- Clamps and seals a plain fluoropolymer tube, 6.35 mm outside, in the end of a valve's arm. Gloved fingers do it, with about 0.6 N m and no tools.
- Datum: the arm's end face, measured back along the tube's axis.
- The arm is PFA. Its end is a plain nose, 9.5 mm across and 3 mm long; full 7/16-20 UNF thread runs from 3.8 to 16.9 mm.
- Inside the nose is a conical seat, 30° included, from 8.1 mm at the face to 6.6 mm at 2.8 mm deep. A 0.2 mm chamfer at its mouth leaves room for a root radius. Its thin wall can bell out.
- The tube passes right through this piece and 9 mm into the arm.
- A handle swings 11.9 mm above the tube's axis.
- The joint holds 3.45 bar from -18 to 93 °C and a 30 N pull on the tube, in strong acids and caustic. No loose small pieces.
- 10,000 a year.

With no loose pieces allowed, the sealing ferrule is moulded as part of the nut, in PFA for the acids.

The ferrule's tip is 7.6 mm outside, with a 6.2 mm barb that lightly grips the tube. It tapers 17° included, less than the seat, so the tip closes first and bites. From first touch the nut advances 1.25 turns, 1.59 mm, until its floor meets the arm's face. The tip is then still 0.28 mm short of the seat's end. One turn is meant to seal; the rest takes up creep. Grip and finger torque need tests on samples. So does the seal, at 3.45 bar, hot at 93 °C and then cold at -18 °C: PFA creeps when hot and can leak once it shrinks.

Ahead of the floor, a 9.7 mm bore 2.6 mm long surrounds the nose and keeps the seat from belling out. The thread before it is 10.2 mm long.

The outside is 16.6 mm across 36 ribs, 3.6 mm clear of the handle. The ribs give gloves a grip. They also hold the nut in the shut mould while the threaded core unscrews. Ribs and body have 0.8° of draft.

The model, in build123d:

```python
"""Nut. Along z, with the threaded mouth on z = 0."""

from math import radians, tan
from build123d import *

def slope(length, angle):
    return length * tan(radians(angle))


UPRIGHT = (Align.CENTER, Align.CENTER, Align.MIN)
DRAFT = 0.8
CHAMFER = 0.4
THREAD_D, PITCH = 11.11, 1.27  # 7/16-20 UNF
SEAT_D = 8.1
SEAT_ANGLE = 15
NUT_D, NUT_L, NUT_R = 15.6, 16.5, 1.8
RIBS, RIB_D, RIB_L = 36, 16.6, 14.6
RIB_ROOT, RIB_CREST = 1.25, 0.3
NUT_X = 19.5
NUT_DEPTH, ROOT_R, ENTRY_D = 13.5, 0.2, 6.7
BACKING_D, BACKING_L = 9.7, 2.6  # plain bore round the arm's nose, which keeps the seat from belling out
FERRULE_TIP_D, FERRULE_D, FERRULE_BORE = 7.6, 7.9, 6.45
BARB_D, BARB_L = 6.2, 1  # gripping edge in the ferrule's tip
SWAGE_TURNS = 1.25  # from the ferrule's first touch to the stop: one turn seals, the rest takes up creep
ARM_X = NUT_X + NUT_DEPTH - SWAGE_TURNS * PITCH
FERRULE_Z = ARM_X - NUT_X - (SEAT_D - FERRULE_TIP_D) / 2 / slope(1, SEAT_ANGLE)
BACKING_Z = NUT_DEPTH - BACKING_L
NUT_THREAD_L = BACKING_Z - (THREAD_D - BACKING_D) / 2

with BuildPart() as nut:
    Cone(NUT_D / 2, NUT_D / 2 - slope(NUT_L, DRAFT), NUT_L, align=UPRIGHT)
    fillet(nut.edges().sort_by(Axis.Z)[-1], NUT_R)
    # Grip ribs
    foot = NUT_D / 2 - 0.05
    with BuildSketch():
        Polygon((foot, -RIB_ROOT / 2), (RIB_D / 2, -RIB_CREST / 2), (RIB_D / 2, RIB_CREST / 2), (foot, RIB_ROOT / 2), align=None)
    rib = extrude(amount=RIB_L, dir=(-slope(1, DRAFT), 0, 1), mode=Mode.PRIVATE)
    with PolarLocations(0, RIBS):
        add(rib)
    # Thread, backing bore, floor, barbed ferrule and tube hole. The ferrule tapers less than its seat, so its tip closes first
    with BuildSketch(Plane.XZ):
        Polygon((0, 0), (THREAD_D / 2 + CHAMFER, 0), (THREAD_D / 2, CHAMFER), (THREAD_D / 2, NUT_THREAD_L),
                (BACKING_D / 2, BACKING_Z), (BACKING_D / 2 - slope(BACKING_L, DRAFT), NUT_DEPTH), (SEAT_D / 2, NUT_DEPTH),
                (FERRULE_D / 2, FERRULE_Z + BARB_L), (FERRULE_TIP_D / 2, FERRULE_Z),
                (BARB_D / 2, FERRULE_Z), (FERRULE_BORE / 2, FERRULE_Z + BARB_L),
                (ENTRY_D / 2, NUT_L - CHAMFER), (ENTRY_D / 2 + CHAMFER, NUT_L), (0, NUT_L), align=None)
    revolve(mode=Mode.SUBTRACT)
    # Only the ferrule's root is rounded: the rest of the floor is the stop
    floor = nut.edges().filter_by(GeomType.CIRCLE).filter_by_position(Axis.Z, NUT_DEPTH - 0.1, NUT_DEPTH + 0.1)
    fillet(floor.sort_by(SortBy.RADIUS)[0], ROOT_R)

result = nut.part
```
